Under a robot's head a gold cover hides the mechanism while the head nods 5° and looks up as far as 28° on an upright neck, which turns with it by 90° to each side and is 32 mm thick with a 44 mm flange on top, over which the cover is lowered in assembly. Taking the head's centre as datum, x to the rear, a black dish of inner radius 157.5 lies below, spacers with M3 threads end at y ±120.7 (x ±20, z -72), and ears cover a radius of 92 on both sides. The white face ends on the sides along a line through x -42, z -95 that leans 8° to the rear as it rises, and at its underside, 100 from the centre and sloping 6.5°, while a helmet meets the cover along a plane through the centre, 45° down to the rear, with a tongue 4 mm long and 1 mm thick inside the cover's edge; 1,500 a year, indoors.

Only a sphere about the tilt centre keeps its distance from the dish as the head moves. The bowl therefore has an outer radius of 154, which leaves 3.5 mm, and a wall of 2.5 mm. Its sides are cut flat at y ±124, with 0.6° of draft.

The neck needs a slot. At radius 154 it wanders from 13 mm ahead of the centre to 72 mm behind it. The slot is 130 mm long, so both ends stay clear, and 50 mm wide, so the 44 mm flange passes with 3 mm each side in assembly.

It is moulded in ABS, drawn downward, and painted gold. The four screw holes lie across the draw, so they are drilled in a jig instead of needing slides. The rear edge is rebated to half its wall for the helmet's tongue. Arcs of radius 59 are cut out at the sides, under the ears. Seams to face and helmet are 0.5 mm.

The part in FreeCAD (millimetres):

```python
"""Chin bowl."""

import math
import FreeCAD as App
import Part
from FreeCAD import Vector

THIN_WALL = 2.5
SEAM = 0.5
LAP = 5
CLEAR = {2.9: 3.4, 3: 3.4, 3.5: 4, 4: 4.5, 6: 6.6}
HEAD_R = 154
SIDE_Y, SIDE_DRAFT = 124, 0.6
FACE_X = -128
CHIN_Z = -86
CHIN_SLOPE = 6.5
JAW_X = -42
NAPE = 45  # the helmet is drawn off this far above the back, and meets the chin bowl square to that
EAR_HOLE_R = 59
BOWL_SCREWS = [(-20, -72), (20, -72)]
NECK_FLANGE_D = 44


def tan(angle):
    return math.tan(math.radians(angle))


def polar(r, angle):
    return r * math.cos(math.radians(angle)), r * math.sin(math.radians(angle))


def head_ball(inset):
    """Half the head's ball with its flat sides, which have draft along the way that it is drawn."""
    y = SIDE_Y - inset
    top, foot = y - 170 * tan(SIDE_DRAFT), -bool(inset)
    wide = y - foot * tan(SIDE_DRAFT)
    outline = Part.makePolygon([
        Vector(-170, -wide, -foot),
        Vector(-170, wide, -foot),
        Vector(-170, top, -170),
        Vector(-170, -top, -170),
        Vector(-170, -wide, -foot),
    ])
    slab = Part.Face(outline).extrude(Vector(340, 0, 0))
    # poles to the sides and seam on top, clear of the half that is kept
    ball = Part.makeSphere(HEAD_R - inset).rotated(Vector(0, 0, 0), Vector(1, 1, 1), 240)
    return ball.common(slab)


def plane(point, normal):
    return App.Placement(point, App.Rotation(Vector(0, 0, 1), normal))


def chin_plane(lift=0):
    """The underside of the face shell."""
    normal = Vector(tan(CHIN_SLOPE), 0, 1).normalize()
    return plane(normal * (normal.dot(Vector(FACE_X, 0, CHIN_Z)) + lift), normal)


def jaw_plane(shift=0):
    """The seam under each ear between the face shell and the chin bowl."""
    return plane(Vector(JAW_X + shift, 0, -95), Vector(1, 0, -tan(8)))


def nape_plane(lift=0):
    """A plane through the middle of the head, square to the way that the helmet is drawn off."""
    x, z = polar(1, NAPE)
    way = Vector(x, 0, z)
    return plane(way * lift, way)


def above(placement):
    """A block that stands on a plane."""
    block = Part.makeBox(400, 400, 200, Vector(-200, -200, 0))
    return block.transformed(placement.toMatrix())


def cross_hole(r, x=0, z=0):
    """A cylinder from side to side through the head."""
    return Part.makeCylinder(r, 300, Vector(x, -150, z), Vector(0, 1, 0))


def slot_wire(x1, x2, r, z):
    a, b = Vector(x1, -r, z), Vector(x2, -r, z)
    c, d = Vector(x2, r, z), Vector(x1, r, z)
    return Part.Wire([
        Part.LineSegment(a, b).toShape(),
        Part.Arc(b, Vector(x2 + r, 0, z), c).toShape(),
        Part.LineSegment(c, d).toShape(),
        Part.Arc(d, Vector(x1 - r, 0, z), a).toShape(),
    ])


def bowl_moulding():
    under_face = above(chin_plane(-SEAM)).cut(above(jaw_plane(SEAM)))
    rebate = head_ball(THIN_WALL / 2 - 0.1).common(above(nape_plane(-LAP)))  # for the helmet's tongue
    bowl = head_ball(0).cut(head_ball(THIN_WALL))
    bowl = bowl.cut(above(nape_plane(-SEAM)))
    bowl = bowl.cut(under_face).cut(rebate)
    bowl = bowl.cut(cross_hole(EAR_HOLE_R))
    # the slot in which the neck swings
    r = NECK_FLANGE_D / 2 + 3
    z = -HEAD_R - 1
    neck_slot = Part.makeLoft([
        slot_wire(-12, 68, r, z),
        slot_wire(-12, 68, r + 40 * tan(2), z + 40),
    ], True, True)
    return bowl.cut(neck_slot)


bowl = bowl_moulding()
for x, z in BOWL_SCREWS:
    bowl = bowl.cut(cross_hole(CLEAR[3] / 2, x, z))

result = bowl.removeSplitter()
Part.show(result)
```
